Four of these hold a 50 cc petrol engine off a drone's firewall, on rubber.

- The engine's rear face is 52 mm ahead of the firewall's front face. Its feet are tapped M5.
- The firewall is 9 mm thick, with a 12 mm hole on each screw's axis.
- Two rubber grommets sit in each hole, one from either side. Bore 8 mm, shoulder 20 mm across and 3.6 mm thick when free. Each shoulder must end up 3.0 mm thick, without the mechanic having to judge it.
- An M5 screw comes from behind through a 20 mm washer.
- Each carries up to 50 N sideways at the engine and 135 N along its axis, from 4 g, thrust and the propeller's torque, with constant vibration.
- Fuel and oil mist.
- 120 a year.

The squeeze of the rubber must not depend on the mechanic, so the metal sets it. Behind the flange an 8 mm spool runs on for 15 mm: 9 mm of firewall and two shoulders of 3 mm. The washer stops on the spool's end, and 3 N m on the screw gives about 3 kN.

Every feature is round about one axis, so the part is turned from 20 mm bar. The flange is 20 mm across to cover the grommet, 2 mm thick, with its face 49 mm from the engine. Ahead of it the body is 12 mm, and a 5.5 mm bore passes the screw. 

The weakest section is the spool beside the flange. If the engine end gave no support, 50 N x 49 mm over 39 mm3 would be 63 MPa, and 135 N over 27 mm2 adds 5. With the screw's 113 MPa that is two thirds of 6061-T6's yield; fatigue is to be tested.

CAD program (FreeCAD, mm):

```python
"""Engine standoff."""

import FreeCAD as App
import Part
from FreeCAD import Vector

NOSE = -322
FIREWALL = (NOSE, 9)
ENGINE_BACK = -374
STANDOFF_D = 12
SPOOL_D = 8
GROMMET_FLANGE = 20
GROMMET_T = 3
STANDOFF_BORE = 5.5
STANDOFF_FLANGE = NOSE - GROMMET_T - ENGINE_BACK  # from the engine to the front grommet
STANDOFF_L = STANDOFF_FLANGE + FIREWALL[1] + 2 * GROMMET_T

# its spool sets the grommets' squeeze
standoff = Part.makeCylinder(STANDOFF_D / 2, STANDOFF_FLANGE - 2)
flange = Part.makeCylinder(GROMMET_FLANGE / 2, 2, Vector(0, 0, STANDOFF_FLANGE - 2))
spool = Part.makeCylinder(SPOOL_D / 2, STANDOFF_L - STANDOFF_FLANGE, Vector(0, 0, STANDOFF_FLANGE))
standoff = standoff.multiFuse([flange, spool]).removeSplitter()
ends = [
    e for e in standoff.Edges
    if abs(e.CenterOfMass.z) < 1e-3 or abs(e.CenterOfMass.z - STANDOFF_L) < 1e-3
]
standoff = standoff.makeChamfer(0.4, ends)
standoff = standoff.cut(Part.makeCylinder(STANDOFF_BORE / 2, STANDOFF_L))

result = standoff
Part.show(result)
```
